Air has to get from a robot vacuum's dust box to the blower behind it, with little height to spare. Datum: the blower's axis at the chassis floor; x right, y forward, z up.

- Blower: inlet 28 mm, facing down at z = 12.1; body 76 mm in diameter. A foam ring 3 mm thick goes under it, squeezed to 2.1.
- Dust box: outlet from x = -44 to 44, z = 11 to 35. It seals through foam on a flat face at y = 56.5, and is lifted out upward.
- The bay's rear wall is open there, x = ±52.2, up to z = 57. Your part fills the gap.
- Screw bosses for 2.9 mm screws: (±46, 20), 6 mm across, tops at z = 8.
- A 1.5 mm foam gasket on the floor, squeezed to 1, seals underneath; the floor itself may serve as the duct's bottom.

Suction is 2,100 Pa. With the box out, fingers can reach the opening. It sits beside a motor, so fire resistance is needed. 500,000 a year.

Using the chassis floor as the duct's bottom saves a wall's height and leaves the part open below, so one core forms the whole inside. A slide forms the face toward the box. PC-ABS V0 meets the fire demand.

The front is a wall that fills the gap in the bay. Nine slots, 8 by 24 mm with 2 mm bars, keep fingers out and still give 1,728 mm², nearly three times the inlet's 616. A hood behind them turns the air down into a flat plenum, whose 2 mm roof has the 28 mm hole for the blower.

The roof's top is at z = 10, which leaves the 2.1 mm for the foam ring. That height costs air: the plenum narrows to 51 by 8 mm, about 410 mm², just before the inlet. I accept it for the low build, and its loss has to be measured.

The screws stand in pockets at the sides, out of the main stream, and pull the part down on its gasket.

CAD program (build123d, mm):

```python
"""Fan duct, in the robot's coordinates: the brief's datum, the blower's axis at the chassis floor, lies at (28, -104, 13)."""

import math
from functools import cache
from build123d import *

DRAFT = 0.6  # degrees, on the walls, except the face toward the box
SHELL = 2.5
THIN = 2.0
BIG_CLEAR = 3.2
R = 175.0
HEIGHT = 94.5
DECK_Z = 70.0
FLOOR = 13.0
BAY_REAR = -47.5
OUTLET_X = (-16.0, 72.0)
OUTLET_Z = (24.0, 48.0)
FAN_AT = (28.0, -104.0)
FAN_INLET = 28.0
DUCT_X, PLENUM_Z, HOOD_Y, HOOD_Z, DUCT_SCREWS = (-24.0, 80.0), 23.0, -63.0, 52.0, [(-18, -84), (74, -84)]


def sin(degrees):
    return math.sin(math.radians(degrees))


def cos(degrees):
    return math.cos(math.radians(degrees))


def polar(radius, angle, about=(0, 0)):
    return about[0] + radius * cos(angle), about[1] + radius * sin(angle)


DUCT_FOOT = FLOOR + 1
CUT = Mode.SUBTRACT


def outline(points, r=0.0):
    """A polygon. A third number at a point, or r, rounds that corner."""
    face = Face(Wire.make_polygon([(p[0], p[1], 0) for p in points]))
    for p in points:
        if radius := p[2] if len(p) > 2 else r:
            face = face.fillet_2d(radius, [face.vertices().sort_by_distance((p[0], p[1], 0))[0]])
    return face


def rect(x0, x1, y0, y1, r=0.0):
    return outline([(x0, y0), (x1, y0), (x1, y1), (x0, y1)], r)


def hull(*circles):
    """The outline stretched round circles (x, y, radius), listed anticlockwise."""
    pairs = list(zip(circles, circles[1:] + circles[:1]))
    ways = [math.degrees(math.atan2(b[1] - a[1], b[0] - a[0]) - math.acos((a[2] - b[2]) / math.dist(a[:2], b[:2]))) for a, b in pairs]
    edges = []
    for k, (a, b) in enumerate(pairs):
        turn = (ways[k] - ways[k - 1]) % 360
        edges.append(Edge.make_three_point_arc(*(polar(a[2], ways[k - 1] + turn * t, a) for t in (0, 0.5, 1))))
        edges.append(Edge.make_line(polar(a[2], ways[k], a), polar(b[2], ways[k], b)))
    return Face(Wire(edges))


def drafted(face, z0, z1, draft=DRAFT):
    """An outline at z0, extruded to z1 and narrowing on the way."""
    solid = Solid.extrude(face.face().moved(Pos(0, 0, z0)), (0, 0, z1 - z0))
    sides = [f for f in solid.faces() if abs(f.normal_at().Z) < 0.5]
    return solid.draft(sides, Plane((0, 0, z0), z_dir=(0, 0, z1 - z0)), draft) if draft else solid


def block(x0, x1, y0, y1, z0, z1, r=0.0, draft=DRAFT):
    return drafted(rect(*sorted((x0, x1)), *sorted((y0, y1)), r), z0, z1, draft)


def slab(x0, x1, y0, y1, z0, z1, r=0.0):
    return block(x0, x1, y0, y1, z0, z1, r, 0)


def turned(points, at=(0, 0), start=0, angle=360):
    """A profile of (radius, z) revolved about the upright through at."""
    return Solid.revolve(Plane.XZ * outline(points), angle, Axis.Z).moved(Location((*at[:2], 0), (0, 0, start)))


def rod(d, z0, z1, at=(0, 0)):
    return turned([(0, z0), (d / 2, z0), (d / 2, z1), (0, z1)], at)


def plenum_corners(more):
    (x0, x1), (x, y) = DUCT_X, FAN_AT
    return [(x0 - more, BAY_REAR + more + 0.1), (x0 - more, HOOD_Y - 2 - more), (x - 28 - more, y + 14 - more / 2), (x - 28 - more, y - 26 - more, 20 + more),
            (x + 28 + more, y - 26 - more, 20 + more), (x + 28 + more, y + 14 - more / 2), (x1 + more, HOOD_Y - 2 - more), (x1 + more, BAY_REAR + more + 0.1)]


def duct_room(less, top, hood_top):
    """Plenum, screw pockets and hood: the outside, or with less the inside."""
    x0, x1 = DUCT_X
    return [drafted(outline(plenum_corners(-less)), DUCT_FOOT, top), block(x0 + less + 0.2, x1 - less - 0.2, HOOD_Y + less, BAY_REAR + 1 - 1.3 * less, DUCT_FOOT, hood_top),
            *(drafted(hull((x, y, 6 - less), (x + math.copysign(16, FAN_AT[0] - x), y + 7, 6 - less)), DUCT_FOOT, top) for x, y in DUCT_SCREWS)]


@cache
def make_fan_duct():
    """Stands on a gasket on the floor: the bay's rear wall with its grille, a hood behind it, and the plenum under the blower."""
    with BuildPart() as duct:
        add([*duct_room(0, PLENUM_Z, HOOD_Z + THIN), block(*DUCT_X, BAY_REAR - SHELL, BAY_REAR + 1, DUCT_FOOT, DECK_Z)])
        add([*duct_room(SHELL, PLENUM_Z - THIN, HOOD_Z), slab(-R, R, BAY_REAR, 0, 0, HEIGHT), rod(FAN_INLET, FLOOR, PLENUM_Z, FAN_AT),
             *(rod(BIG_CLEAR, FLOOR, PLENUM_Z, at) for at in DUCT_SCREWS)], mode=CUT)
        pitch = (OUTLET_X[1] - OUTLET_X[0] + THIN) / 9
        add([slab(x, x + pitch - THIN, BAY_REAR - THIN - 1, BAY_REAR, *OUTLET_Z) for x in (OUTLET_X[0] + k * pitch for k in range(9))], mode=CUT)
    return duct.part


result = make_fan_duct()
```
